A child's finger moves this lever to make a toy car go forward, stop or reverse. It needs three definite places, 35° apart, and must not rest between them.

Datum: the pivot axis and the switch's seam, front positive. The housing has 3.2 mm bores, one from 3.45 to 6.45 mm, the other from −2.6 to −4.5 mm. Between them a fixed circuit board with a 3.4 mm hole has its front face at −1.6 mm. Two sprung contacts, 0.15 mm thick, ride on the lever and press on the board from a face at 0.4 mm. Their 1.3 mm holes lie at (3.4, 4) and (6.4, 4), and opposite, with the lever upright. A leaf spring below presses up with a round nose of 2.2 mm radius, 7.8 mm from the pivot; it can give way by about 1.8 mm.

The housing's top is 12 mm above the pivot; its slot stops the lever 12.8 mm out. Finger load: 10 N at the tip. Yearly need: 50,000.

Pivot, detent, contact carrier and finger piece fit in one ABS moulding. It insulates, and it can be heat staked.

A disc of 9.6 mm radius and 3 mm thickness carries three notches on the side away from the arm. They are 2.5 mm deep with convex flanks that meet in crests. A nose on a crest has no flat to stand on, so the lever snaps to one side.

The arm is 3.6 mm wide and reaches 21 mm from the pivot, about 9 mm above the housing. At the stop, 10 N bends it over the slot's edge with 10 × 8.2 / 6.5 = 13 MPa, which ABS carries.

The 3 mm pivot runs in both bores. The contacts push the disc forward against the front bore's boss, so the 0.4 mm face keeps its distance from the board. Four studs of 1.2 mm pass the contacts' holes. They are moulded plain and then staked to 1.8 mm heads. Two studs for each contact keep it from turning.

The part in OpenSCAD (millimetres):

```openscad
// Switch lever. Drawn upright. Four studs are staked over the wipers.

$fn = 96;
eps = 0.01;

GEAR_FLOAT = 0.2;
THROW = 35;
LEVER_L = 21;
LEVER_W = 3.6;
LEVER_T = 3;
LEVER_Z = 0.4;
DISC_R = 9.6;
DETENT_DEPTH = 2.5;
FLANK_R = 8;
PIVOT_D = 3;
SWITCH_BOARD_Z = -2.6;
BOARD_T = 1;
WIPER_T = 0.15;
FINGERS = [3.4, 6.4];
STUD_Y = 4;
STUD_D = 1.2;

NOTCH_ROOT = [DISC_R - DETENT_DEPTH, 0];
NOTCH_CREST = DISC_R * [cos(THROW / 2), sin(THROW / 2)];

under = LEVER_Z - WIPER_T;
head_d = 1.5 * STUD_D;
head_h = 0.5;

// Points of an arc from p to q, bulging to the right of the way from p to q.
function arc(p, q, r, steps = 16) =
    let (
        d = q - p,
        c = (p + q) / 2 + [-d.y, d.x] / norm(d) * sqrt(r * r - d * d / 4),
        a = atan2(p.y - c.y, p.x - c.x),
        b = atan2(q.y - c.y, q.x - c.x)
    )
    [for (i = [0:steps])
        i == 0 ? p : i == steps ? q
        : c + r * [cos(a + (b - a) * i / steps), sin(a + (b - a) * i / steps)]];

// One notch of the lever's disc, on +X.
module detent_notch() {
    half = concat(arc(NOTCH_ROOT, NOTCH_CREST, FLANK_R), [NOTCH_CREST * 1.1]);
    polygon(concat(
        half,
        [[DISC_R + 1, 0]],
        [for (i = [len(half) - 1:-1:1]) [half[i].x, -half[i].y]]
    ));
}

module plate() {
    difference() {
        union() {
            circle(DISC_R, $fn = 144);
            translate([-LEVER_W / 2, 0])
                offset(r = 0.6) offset(delta = -0.6)
                    square([LEVER_W, LEVER_L]);
        }
        for (i = [0:2])
            rotate(-90 - THROW + i * THROW)
                detent_notch();
    }
}

module pivot() {
    r = PIVOT_D / 2;
    low = SWITCH_BOARD_Z - 1.5;
    high = LEVER_Z + LEVER_T + 2.8;
    shoulder = SWITCH_BOARD_Z + BOARD_T + GEAR_FLOAT;
    rotate_extrude()
        polygon([
            [0, low], [r - 0.3, low], [r, low + 0.3],
            [r, shoulder], [r + 0.6, shoulder],
            [r + 0.6, LEVER_Z + eps], [r, LEVER_Z + eps],
            [r, high - 0.3], [r - 0.3, high], [0, high]
        ]);
}

// A stud with its staked head under the wiper.
module stud() {
    translate([0, 0, under - head_h])
        cylinder(d = head_d, h = head_h);
    translate([0, 0, under - eps])
        cylinder(d = STUD_D, h = WIPER_T + 2 * eps);
}

union() {
    translate([0, 0, LEVER_Z])
        linear_extrude(LEVER_T)
            plate();
    pivot();
    for (x = FINGERS, turn = [0, 180])
        rotate(turn)
            translate([x, STUD_Y, 0])
                stud();
}
```
